A rubber track's upper run sags between its sprocket and idler, and this part catches it; 600 are needed a year. It stands on the flat top of a steel tube that runs along the track, 50 mm wide and 285 mm long, and the taut run passes 63 mm above that top. Two rows of guide horns hang 22 mm below the run with 30 mm free between them, centred over the tube, and the track brings mud, moves both ways, and loads the part with up to 500 N down and 300 N along. Between the two rows the track has windows for the sprocket's teeth, 24 mm wide and 36 mm long, one every 72 mm.

The part must touch the track only between its horns, so it is a strip 24 mm wide, which leaves 3 mm on each side. Bent into a bridge 58 mm high, it stays 5 mm below the taut run and carries the track only when it sags. The bridge is 200 mm long, and its upper corners have a 24 mm outer radius, so the rubber runs on from either direction without meeting an edge. The flat top between them, 152 mm long, always reaches at least two of the bars between the track's windows, so no window can drop over it.

It is laser-cut from 8 mm S235 and bent on the brake, with both feet welded to the tube. At mid-span, 500 N gives 500 × 192 / 4 / 256 = 94 MPa. The push along the track, taken by one leg alone, gives 300 × 58 / 256 = 68 MPa. Both are well below the yield of 235. The space under the bridge ends on the tube, but it is open at both sides, where mud can get out.

The model, in CadQuery:

```python
"""Track skid. x runs along the track, y up from the tube's top, z across the track."""

import cadquery as cq


def arch(half, height, radius):
    """A block standing on y = 0 with its two top corners rounded."""
    return (
        cq.Workplane("XY")
        .box(2 * half, height, 24, centered=(True, False, True))
        .edges("|Z and >Y")
        .fillet(radius)
    )


t = 8
skid = arch(100, 58, 24).cut(arch(100 - t, 58 - t, 24 - t))

result = skid
```
